Please design the ring that closes the rear end of a servo motor's rotor and gives us metal to remove when we balance it. Taking the core's rear end as datum, the shaft's 34 mm seat runs on for 7 mm. Eight rows of magnets end at the datum; their outside is 60.4 mm in diameter, and a glass bandage will be wound over them and on to the ring. The stator's bore round it is 62.5 mm.

The ring must not draw flux from the magnets' ends. It must stay tight on the steel shaft from cold up to 155 °C at 1950 rpm, without a key or screws. Volume is 6,000 a year.

Steel would short the magnets' ends, so the ring is aluminium, which also drills easily. The difficulty is heat: aluminium grows away from the steel shaft by about 34 × 12e-6 × 135 = 0.055 mm at 155 °C. The bore is therefore 33.91 mm, a press of 0.09 mm, of which 0.035 mm remains hot.

That much press strains the cold bore by 0.26 %, at most 190 MPa. 7075-T6 takes this with plenty in hand.

The outside is 60.4 mm, level with the magnets, so the bandage runs on without a step. At 5 mm thick the ring fits the seat with 2 mm to spare. A 6 mm hole at 25 mm radius, drilled 4 mm deep to the tip of the drill's point, removes about 5.6 g mm and leaves 1 mm of metal before the core. All edges have 0.5 mm chamfers, which help the ring start on its seat. It is a plain turned part.

CAD program (build123d, mm):

```python
"""Balancing ring."""

from build123d import *

LEAD_IN = 0.5
CORE_D = 52
CORE_SEAT_D = 34
MAGNET_T = 4.2
RING_T = 5
RING_D = CORE_D + 2 * MAGNET_T
RING_PRESS = 0.09  # pressed on cold, over the seat's last 7 mm; 0.035 of it is left at 155 C


def rounded_outline(plane, points):
    """A closed outline of (x, y) or (x, y, corner radius)."""
    with BuildSketch(plane) as outline:
        with BuildLine():
            Polyline(*[p[:2] for p in points], close=True)
        make_face()
        for x, y, radius in (p for p in points if len(p) > 2):
            fillet(outline.vertices().sort_by_distance((x, y, 0))[0], radius)
    return outline.sketch


def half_section(points):
    """(radius, z), to be revolved."""
    return rounded_outline(Plane.XZ, points)


def tube_section(bore, outside, z0, z1, edge=0):
    a, b = bore / 2, outside / 2
    if not edge:
        return half_section([(a, z0), (b, z0), (b, z1), (a, z1)])
    return half_section([(a, z0 + edge), (a + edge, z0), (b - edge, z0), (b, z0 + edge), (b, z1 - edge), (b - edge, z1), (a + edge, z1), (a, z1 - edge)])


seat = CORE_SEAT_D

with BuildPart() as ring:
    revolve(tube_section(seat - RING_PRESS, RING_D, 0, RING_T, LEAD_IN), Axis.Z)

result = ring.part
```
